A leaning steel box column carries the shoulders of a counter robot, and this piece joins the two. The column's top is cut level, 100 mm wide and 61.6 mm deep, with 4 mm walls of mild steel. From the centre of that end, the aluminium shoulder block above has M8 threads at 62 mm to each side and 23.4 mm back, and at 16 mm to each side and 44.6 mm forward. Their screws come from below, with 13 mm heads. Both arms stretched out tip the block forward with about 160 N m. The robot stands indoors, and 60 are built a year.

The four screws must sit outside the column so that a key reaches them from below, which calls for a flat plate wider than the column. S235 welds to the column with fillets all round. The side screws' heads stay 5.5 mm clear of its wall, and the front ones about 7 mm, which leaves room for the weld.

Tipping about the front edge loads each rear screw with 160 / 0.078 / 2 = 1.0 kN, 12 mm from the column's wall. Over a 40 mm strip of 8 mm plate that is about 30 MPa. The plate measures 146 × 110 mm with 10 mm corners. Outline, 9 mm screw holes and a central 40 mm hole are all laser cut, so no drilling is needed.

The part in CadQuery (millimetres):

```python
"""Column cap."""

import math
import cadquery as cq

CLEAR = {2: 2.4, 2.5: 2.9, 3: 3.4, 4: 4.5, 6: 6.6, 8: 9, 12: 13.5}
BASE_T = 10
COLUMN_LEAN = 13
COLUMN_Y = -12
END_PLATE_T = 8
CAP_PLATE = (146, 110)
BLOCK_Z = 318
BLOCK_BOLTS = [(x * s, y) for s in (-1, 1) for x, y in ((62, -56), (16, -124))]
COLUMN_H = BLOCK_Z - BASE_T - 2 * END_PLATE_T
CAP_Y = COLUMN_Y - COLUMN_H * math.tan(math.radians(COLUMN_LEAN))
size = CAP_PLATE
bolts = [(x, y - CAP_Y) for x, y in BLOCK_BOLTS]

plate = (
    cq.Workplane("XY")
    .rect(*size)
    .extrude(END_PLATE_T)
    .edges("|Z")
    .fillet(10)
    .faces(">Z")
    .workplane(origin=(0, 0, END_PLATE_T))
    .hole(2 * 20)
    .pushPoints(bolts)
    .hole(CLEAR[8])
)

result = plate
```
